In a robot's belt lift, this part holds the flange bearing of a 25 mm drive shaft, which four M10 screws fix on a 70 mm square. From the shaft's axis, a steel bulkhead stands 102 mm behind, with M6 screws at heights -34, +40 and +115 and 6 mm dowels at +3 and +78. A block that ties it to the mast takes two M8 bolts 71 mm ahead, at -43 and -24. A sheet housing closes in 93.5 mm ahead and 140.5 above, and two M4 screws at -30 and +110 hold its front. The belt pulls the bearing upward with up to 2.5 kN, and the shaft must stay parallel to the bulkhead. Yearly need: 400.

The pull lies in one vertical plane, so a flat plate on edge suits it. I take 12 mm 6061-T6, laser cut to 195.5 x 194.5 mm. That thickness leaves room for M6 threads and 6 mm dowels in its edge.

The rear edge decides whether the plate stands square to the bulkhead, and the shaft parallel to it. It is milled, and all holes are jig drilled from it. The dowel holes are 6.02 mm, so the plate slides on.

Held only at the rear, the plate would load the bulkhead with 2,500 x 102 = 255 N m. The tie, 173 mm ahead of that edge, takes 1.5 kN. The remaining 1.0 kN gives 18 MPa of shear in two dowels.

A 40 mm bore passes the shaft. The window near the top saves weight where little load runs.

The part in build123d (millimetres):

```python
"""Bearing plate. The shaft's axis lies at x = 238, z = 230; +x points back to the bulkhead, and z up."""

import math
from build123d import *

LEFT = (0, 1, 0)
RIGHT = (0, -1, 0)
AFT = (1, 0, 0)
FORE = (-1, 0, 0)
PITCH = {3: 0.5, 4: 0.7, 5: 0.8, 6: 1, 8: 1.25, 10: 1.5, 12: 1, 16: 1.5}  # M12 and M16 are the fine threads of sensors and sockets
CLEAR = {3: 3.4, 4: 4.5, 5: 5.5, 6: 6.6, 8: 9, 10: 11}
BULKHEAD_X = 340
DOWEL = (6, 14)
SHAFT_X = 238
SHAFT_Z = 230
MOUNT_T = 12
MOUNT_Z = 176
MOUNT_BOLTS = (196, 270, 345)
FLANGE_HOLES = 70
MOUNT_DOWELS, DOWEL_PLAY = (233, 308), 0.02  # the plates' rear edges are milled square, and pinned to the bulkhead
TIE_X = 167
TIE_BOLTS = (187, 206)
HOUSING_X = 143
HOUSING_Z = (84, 372)
HOUSING_T = 1.5
HOUSING_SCREWS = (200, 340)


def contour(corners, inset=0.0):
    """A face inside corners (u, v) or (u, v, radius), its outline moved inward by inset."""
    spots = [Vector(c[0], c[1]) for c in corners]
    radii = [c[2] if len(c) > 2 else 0 for c in corners]
    if sum(a.cross(b).Z for a, b in zip(spots, spots[1:] + spots[:1])) < 0:
        spots, radii = spots[::-1], radii[::-1]
    edges, ends = [], []
    for before, spot, after, radius in zip(spots[-1:] + spots, spots, spots[1:] + spots[:1], radii):
        come, go = (spot - before).normalized(), (after - spot).normalized()
        turn = math.atan2(come.cross(go).Z, come.dot(go))
        inward = Vector(-(come + go).Y, (come + go).X).normalized()
        spot += inward * inset / math.cos(turn / 2)
        radius = max(radius - math.copysign(1, turn) * inset, 0) if radius else 0
        leg = radius * math.tan(abs(turn) / 2)
        ends.append((spot - come * leg, spot + go * leg))
        if radius:
            crown = spot + inward * math.copysign(radius / math.cos(turn / 2) - radius, turn)
            edges.append(Edge.make_three_point_arc(ends[-1][0], crown, ends[-1][1]))
    edges += [Edge.make_line(a[1], b[0]) for a, b in zip(ends, ends[1:] + ends[:1]) if (a[1] - b[0]).length > 1e-6]
    face = Face(Wire(edges))
    return face if face.normal_at().Z > 0 else -face


def panel(u0, u1, v0, v1, radius=0):
    return [(u0, v0, radius), (u1, v0, radius), (u1, v1, radius), (u0, v1, radius)]


def grid(us, vs):
    return [(u, v) for u in us for v in vs]


def square(u, v, side):
    return grid((u - side / 2, u + side / 2), (v - side / 2, v + side / 2))


def side(y):
    """Sketch plane with (u, v) = (x, z); it extrudes toward -y."""
    return Plane.XZ.offset(-y)


def on(plane, spots):
    return [plane.from_local_coords(tuple(spot)) for spot in spots]


def facing(point, way):
    """The place of a part whose own z points that way."""
    return Plane(point, x_dir=LEFT if abs(way[0]) > 0.9 else AFT, z_dir=way).location


def boss(diameter, length, points, way, mode=Mode.ADD):
    with Locations(*(facing(point, way) for point in points)):
        Cylinder(diameter / 2, length, align=(Align.CENTER, Align.CENTER, Align.MIN), mode=mode)


def drill(diameter, depth, points, way):
    boss(diameter, depth, points, way, Mode.SUBTRACT)


def tap(size, depth, points, way):
    """Blind tapped holes: the thread, and the tap drill three pitches deeper."""
    drill(size, depth, points, way)
    drill(round(size - PITCH[size], 1), depth + 3 * PITCH[size], points, way)


def windows(plane, outlines, depth):
    extrude([plane * contour(corners) for corners in outlines], depth, dir=plane.z_dir, mode=Mode.SUBTRACT)


def tie_bolts():
    return grid([TIE_X], TIE_BOLTS)


def shaft_plate(hole, tie):
    face, front, top = side(MOUNT_T / 2), HOUSING_X + HOUSING_T, HOUSING_Z[1] - HOUSING_T
    with BuildPart() as plate:
        extrude(face * contour([(front, MOUNT_Z, 4), (BULKHEAD_X, MOUNT_Z), (BULKHEAD_X, top), (front, top, 4)]), MOUNT_T)
        windows(face, [panel(front + 32, BULKHEAD_X - 36, 298, top - 22, 20)], MOUNT_T)
        drill(40, MOUNT_T, on(face, [(SHAFT_X, SHAFT_Z)]), RIGHT)
        drill(hole, MOUNT_T, on(face, square(SHAFT_X, SHAFT_Z, FLANGE_HOLES)), RIGHT)
        drill(tie, MOUNT_T, on(face, tie_bolts()), RIGHT)
        tap(6, 17, [(BULKHEAD_X, 0, z) for z in MOUNT_BOLTS], FORE)
        drill(DOWEL[0] + DOWEL_PLAY, 11, [(BULKHEAD_X, 0, z) for z in MOUNT_DOWELS], FORE)
    return plate.part


with BuildPart() as plate:
    add(shaft_plate(10, CLEAR[8]))
    tap(4, 11, [(HOUSING_X + HOUSING_T, 0, z) for z in HOUSING_SCREWS], AFT)

result = plate.part
```
